- Closes the rear of a vane motor's pressure chamber and carries the shaft's rear bearing. Distances in mm, rearward from the front housing's end face.
- Front housing: bore 31.6, 3 deep, with a flat seat; O-ring 30 × 1; three M3 threads on a 36.4 circle at 0, 120 and 240°.
- Chamber: bore 28 from the seat to a floor at 11, narrowing at 20° over the last 2.
- Shaft 10, sealed by an O-ring 10 × 1.5. Bearing 6 × 15 × 5 from 15 to 20, taking 390 N blows.
- Pin 3, 10.25 off axis at 0°, enters the floor by 4.
- Switch cover: face at 17, bore 25.7, three tabs 6.8 wide and 4.8 long, with M3 screws on the same circle at 60, 180 and 300°.
- The whole must pass a 48 bore.
- 0.7 MPa, proof 1.05; 5 to 50 °C; 3,000 a year.

Almost every surface is round about one axis, so it is turned from 6061-T6 bar, then notched and drilled. At 42 mm across it passes the 48 mm bore.

The spigot's tip must shut on its seat, so the flange stands 0.1 mm clear. A neck at the tip, 0.8 mm deep, squeezes the 1 mm O-ring by 20% against the housing's bore.

The shaft's O-ring lies in a closed groove. The body therefore takes its thrust and the bearing none. The bearing is pressed in with 0.008 mm on the diameter, and its outer ring is bonded to the seat with retaining compound. At 50 °C the aluminium gives up about 0.005 of the press, so a nominal pair would keep its grip without the compound, but the loosest that an N6 seat allows would not. That pair starts only 0.001 tight and would end about 0.004 loose, with nothing else to hold the outer ring in its seat under the 390 N blows. The assembly drawing must therefore call for the compound: a thin film on degreased surfaces, kept out of the balls and off the shaft's O-ring, and cured before the body goes onto the shaft.

Six equal notches serve two jobs: three sink the M3 screw heads, and three take the cover's tabs and screws. A 25.4 mm boss round the bearing centres the cover.

CAD program (CadQuery, mm):

```python
"""Rear body."""

import math
import cadquery as cq

DRILL_POINT = 140
EDGE = 0.3
CHAMBER_R = 14
CHAMBER_LENGTH = 22
CHAMBER_AT = 22.5
HUB_R = 6.5
TAPER_ANGLE = 20
TAPER_LENGTH = 2
CHAMBER_END_R = CHAMBER_R - TAPER_LENGTH * math.tan(math.radians(TAPER_ANGLE))
MOUTH_ANGLE = 10
MOUTH_LENGTH = 0.5
MOUTH_R = CHAMBER_R + MOUTH_LENGTH * math.tan(math.radians(MOUTH_ANGLE))
SHAFT_HOLE_R = 5.1
GLAND_R = 6.25
GLAND_WIDTH = 2
GLAND_LAND = 1
REAR_BEARING_OUTER_R = 7.5
REAR_BEARING_WIDTH = 5
REAR_GLAND_AT = CHAMBER_AT + CHAMBER_LENGTH + GLAND_LAND
REAR_BEARING_AT = REAR_GLAND_AT + GLAND_WIDTH + GLAND_LAND
ALLOY_PRESS = 0.004  # on the radius: bearing seat N6 in aluminium, with retaining compound for the loosest pairs at 50 °C
SLIP = 0.02  # on the spigot's radius, and on the pin socket's diameter
JOINT_AT = 33.5
REAR_R = 21
REAR_LENGTH = 17
REAR_FLOOR = CHAMBER_AT + CHAMBER_LENGTH - JOINT_AT
REAR_GLAND = REAR_GLAND_AT - JOINT_AT
REAR_SHOULDER = REAR_BEARING_AT - JOINT_AT
BEARING_BOSS_R = 12.7  # it centres the main cover
BEARING_BOSS_END = REAR_BEARING_AT + REAR_BEARING_WIDTH - JOINT_AT
SPIGOT_R = 15.8
SPIGOT_LENGTH = 3
SPIGOT_NECK_R = 15
SPIGOT_NECK_LENGTH = 1.4
JOINT_GAP = 0.1  # the flange stands clear, so that the screws shut the spigot's tip on its seat
SCREW_CIRCLE_R = 18.2
NOTCH_WIDTH = 7.2
NOTCH_DEPTH = 4.8
NOTCH_FLOOR = REAR_LENGTH - NOTCH_DEPTH
TAB_ANGLE = 60
BODY_SCREW_HOLE = dict(d=3.4, depth=NOTCH_FLOOR + 0.5, mouth=3.8)
COVER_SCREW_THREAD = dict(d=2.5, depth=8.5, mouth=3.3, thread=3, thread_depth=7)
STOPPER_PIN_D = 3
STOPPER_PIN_OFFSET = (HUB_R + CHAMBER_R) / 2
STOPPER_PIN_SOCKET = dict(d=STOPPER_PIN_D + SLIP, depth=5, mouth=3.4)
SPIGOT = [(SPIGOT_NECK_R - EDGE / 2, -SPIGOT_LENGTH), (SPIGOT_NECK_R, EDGE - SPIGOT_LENGTH), (SPIGOT_NECK_R, SPIGOT_NECK_LENGTH - SPIGOT_LENGTH),
          (SPIGOT_R - SLIP, SPIGOT_NECK_LENGTH - SPIGOT_LENGTH), (SPIGOT_R - SLIP, JOINT_GAP), (REAR_R - EDGE, JOINT_GAP), (REAR_R, JOINT_GAP + EDGE)]
REAR_END = [(BEARING_BOSS_R - EDGE, BEARING_BOSS_END), (BEARING_BOSS_R, BEARING_BOSS_END - EDGE), (BEARING_BOSS_R, REAR_LENGTH),
            (REAR_R - EDGE, REAR_LENGTH), (REAR_R, REAR_LENGTH - EDGE)]
REAR_CHAMBER = [(MOUTH_R, -SPIGOT_LENGTH), (CHAMBER_R, MOUTH_LENGTH - SPIGOT_LENGTH), (CHAMBER_R, REAR_FLOOR - TAPER_LENGTH), (CHAMBER_END_R, REAR_FLOOR)]
REAR_SEATS = [(REAR_BEARING_OUTER_R + EDGE, BEARING_BOSS_END), (REAR_BEARING_OUTER_R - ALLOY_PRESS, BEARING_BOSS_END - EDGE),
              (REAR_BEARING_OUTER_R - ALLOY_PRESS, REAR_SHOULDER), (SHAFT_HOLE_R + EDGE, REAR_SHOULDER),
              (SHAFT_HOLE_R, REAR_SHOULDER - EDGE), (SHAFT_HOLE_R, REAR_GLAND + GLAND_WIDTH)]
REAR_GROOVE = [(GLAND_R, REAR_GLAND + GLAND_WIDTH), (GLAND_R, REAR_GLAND)]
REAR_SHAFT_HOLE = [(SHAFT_HOLE_R + EDGE, REAR_FLOOR), (SHAFT_HOLE_R, REAR_FLOOR + EDGE), (SHAFT_HOLE_R, REAR_GLAND)]


def turned(*points):
    """A closed outline of (radius, z) points, revolved about Z."""
    return cq.Workplane("XZ").polyline(points).close().revolve(360, (0, 0, 0), (0, 1, 0))


def drilled(d, depth, mouth, thread=0, thread_depth=0):
    """The room that a countersunk, drilled and perhaps tapped hole takes, down from z = 0."""
    r, top_r = d / 2, (thread or d) / 2
    wall = [(mouth / 2, 0)]
    if mouth / 2 > top_r:
        wall.append((top_r, top_r - mouth / 2))
    if thread:
        wall += [(top_r, -thread_depth), (r, -thread_depth)]
    return turned((0, 0), *wall, (r, -depth), (0, -depth - r / math.tan(math.radians(DRILL_POINT / 2))))


def bays(width, count, start):
    """Round-ended bays that open outward from the screw circle."""
    return (
        cq.Workplane("XY", origin=(0, 0, NOTCH_FLOOR))
        .polarArray(SCREW_CIRCLE_R + width / 2, start, 360, count)
        .slot2D(2 * width, width)
        .extrude(NOTCH_DEPTH)
    )


body = turned(*SPIGOT, *REAR_END[::-1], *REAR_SEATS, *REAR_GROOVE, *REAR_SHAFT_HOLE[::-1], *REAR_CHAMBER[::-1])
body = body.cut(bays(NOTCH_WIDTH, 6, 0))
for start, hole in ((0, BODY_SCREW_HOLE), (TAB_ANGLE, COVER_SCREW_THREAD)):
    room = drilled(**hole).translate((SCREW_CIRCLE_R, 0, NOTCH_FLOOR))
    for i in range(3):
        body = body.cut(room.rotate((0, 0, 0), (0, 0, 1), start + i * 120))
body = body.cut(
    drilled(**STOPPER_PIN_SOCKET)
    .rotate((0, 0, 0), (1, 0, 0), 180)
    .translate((STOPPER_PIN_OFFSET, 0, REAR_FLOOR))
)

result = body
```
